This floor plate of a wheeled laboratory robot carries up to 125 kg, and its own weight helps against tipping; 100 are needed a year. In mm from its centre, x across and y rearward, it takes castors at (±175, ±185), each with M6 on a 56 square; M8 columns at (±148, ±120); M6 screws from below into rods (±148, ±42), posts (±130, ±228.8) and lock posts (136 and 160, 98; −136 and −160, −98); a battery, M6 at (±65, 99 and −223); M4 units at (−83, 168), (83, 198), (±40, 217.3), (±92 and ±112, ±202.3), (70.5, −10), (−70.5, 50); and a 13 mm lead hole at (−10, 138). On y = 0, 150 x 45 wheels at x = ±190, 34 x 40 stems at ±148 and 5 mm leads at ±117 pass through, inside a 457.6 x 477.6 skirt.

Weight is welcome here, so the plate is S235 steel, 9.53 mm thick. It weighs about 14 kg, where aluminium would weigh 5.

Laser cutting gives the outline and the larger holes in one setting; the 3.3 mm core holes for M4 are too slim to cut cleanly at this thickness, so they are drilled. Castors, battery and small units screw into threads tapped in the plate, so no nuts have to be held underneath. An M6 thread gets 9.5 mm of length.

Each side has a stepped notch. It clears wheel and stem by 3 mm sideways and 8 mm fore and aft, and ends in a 20 mm wide slot for the motor lead. The notches leave a neck 222 mm wide at the middle. If the whole 125 kg sat there, half of it on each pair of castors, the neck would see 613 N x 185 mm / 3,360 mm³ = 34 MPa, well within mild steel.

Powder coat keeps rust off; the threads are masked.

CAD program (FreeCAD, mm):

```python
"""Chassis plate."""

import FreeCAD as App
import Part
from FreeCAD import Vector

CLEAR = {2.5: 2.9, 3: 3.4, 4: 4.5, 5: 5.5, 6: 6.6, 8: 9}
WIDTH, DEPTH, CORNER = 460, 480, 50
SKIN_T = 1.21
SKIRT_SCREW_X = 130
CHASSIS_T, CHASSIS_GAP = 9.53, 6
POST = 20  # square posts behind the skirt
COLUMN_X = 148
COLUMN_Y = 120
WHEEL_D = 150
WHEEL_W = 45
TRACK = 380
ROD_Y = 42
SLIDE_T = 34
SLIDE_W = 136
STEM_W = 40
LOCK = (47, 60, 24)
LOCK_POST, LOCK_POST_SCREWS = (45, 12), 24
LOCK_Y = SLIDE_W / 2 + LOCK[2] + LOCK_POST[1] / 2
CASTOR_X, CASTOR_Y = 175, 185  # as far out as the skirt lets them swivel
CASTOR_HOLES = 56
BATTERY_HOLES = (130, 322)
BATTERY_Y = -62
WHEEL_DRIVER_Y = 183
SONAR = (27, 13, 21)
SONAR_X = 102
SONAR_BRACKET_SCREWS = (-10, 10)
SONAR_UNIT_Y, SONAR_LEAD, LEAD_GROMMET = 20, (-10, 138), (13, 9)  # their unit hangs under the chassis; a lined hole takes its lead up
CHARGE_FOOT = (28, 3)
CHARGE_HOLES = 80
COVER_GAP = 0.5  # between a cover and the wired parts that look out through it
LEAD_NOTCH = (111, 20)  # the hub motor's lead moves up and down in it: from the middle, wide
PANEL_SCREW_IN = 15
WHEEL_DRIVER_HOLES = (166, 30)
SONAR_UNIT_HOLES = (141, 60)


def grid(x, y):
    return [(i * x / 2, j * y / 2) for i, j in ((-1, -1), (1, 1), (1, -1), (-1, 1))]


def rounded_plate(width, depth, radius, x=0):
    """A plate with round corners, its middle at x on the X axis."""
    box = Part.makeBox(width, depth, CHASSIS_T, Vector(x - width / 2, -depth / 2, 0))
    return box.makeFillet(radius, [e for e in box.Edges if e.BoundBox.ZLength > CHASSIS_T / 2])


def holes(points, radius):
    return [Part.makeCylinder(radius, CHASSIS_T + 2, Vector(x, y, -1)) for x, y in points]


POSTS = grid(2 * SKIRT_SCREW_X, DEPTH - 2 * SKIN_T - POST)
COLUMNS, RODS, CASTORS = grid(2 * COLUMN_X, 2 * COLUMN_Y), grid(2 * COLUMN_X, 2 * ROD_Y), grid(2 * CASTOR_X, 2 * CASTOR_Y)
BATTERY_SCREWS = [(x, BATTERY_Y + y) for x, y in grid(*BATTERY_HOLES)]
LOCK_POSTS = [(COLUMN_X, LOCK_Y), (-COLUMN_X, -LOCK_Y)]
LOCK_SCREWS = [(x + i * LOCK_POST_SCREWS / 2, y) for x, y in LOCK_POSTS for i in (-1, 1)]
CHARGE_Y = DEPTH / 2 - SKIN_T - COVER_GAP
SONAR_FEET = [(x + u, y) for x, y in grid(2 * SONAR_X, 2 * (CHARGE_Y - SONAR[2] - PANEL_SCREW_IN)) for u in SONAR_BRACKET_SCREWS]
CHARGE_SCREWS = [(i * CHARGE_HOLES / 2, 7 - CHARGE_FOOT[0]) for i in (-1, 1)]

inset = SKIN_T + CHASSIS_GAP
plate = rounded_plate(WIDTH - 2 * inset, DEPTH - 2 * SKIN_T, CORNER + 5)
for x in (-WIDTH / 2, WIDTH / 2):  # room for each wheel and for the stem of its slide
    plate = plate.cut(rounded_plate(WIDTH - TRACK + WHEEL_W + 6, WHEEL_D + 16, 5, x))
    plate = plate.cut(rounded_plate(WIDTH - 2 * COLUMN_X + SLIDE_T + 6, STEM_W + 16, 3, x))
    plate = plate.cut(rounded_plate(WIDTH - 2 * LEAD_NOTCH[0], LEAD_NOTCH[1], 6, x))

drills = holes(POSTS + RODS + LOCK_SCREWS, CLEAR[6] / 2)
drills += holes(COLUMNS, CLEAR[8] / 2)
drills += holes([(x + u, y + v) for x, y in CASTORS for u, v in grid(CASTOR_HOLES, CASTOR_HOLES)], 3)
drills += holes(BATTERY_SCREWS, 3)
drills += holes([(x, WHEEL_DRIVER_Y + y) for x, y in grid(*WHEEL_DRIVER_HOLES)[:2]], 2)
drills += holes([(x, CHARGE_Y + y) for x, y in CHARGE_SCREWS], 2)
drills += holes(SONAR_FEET, 2)
drills += holes([(x, SONAR_UNIT_Y + y) for x, y in grid(*SONAR_UNIT_HOLES)[2:]], 2)
drills += holes([SONAR_LEAD], LEAD_GROMMET[0] / 2)

result = plate.cut(drills).removeSplitter()
Part.show(result)
```
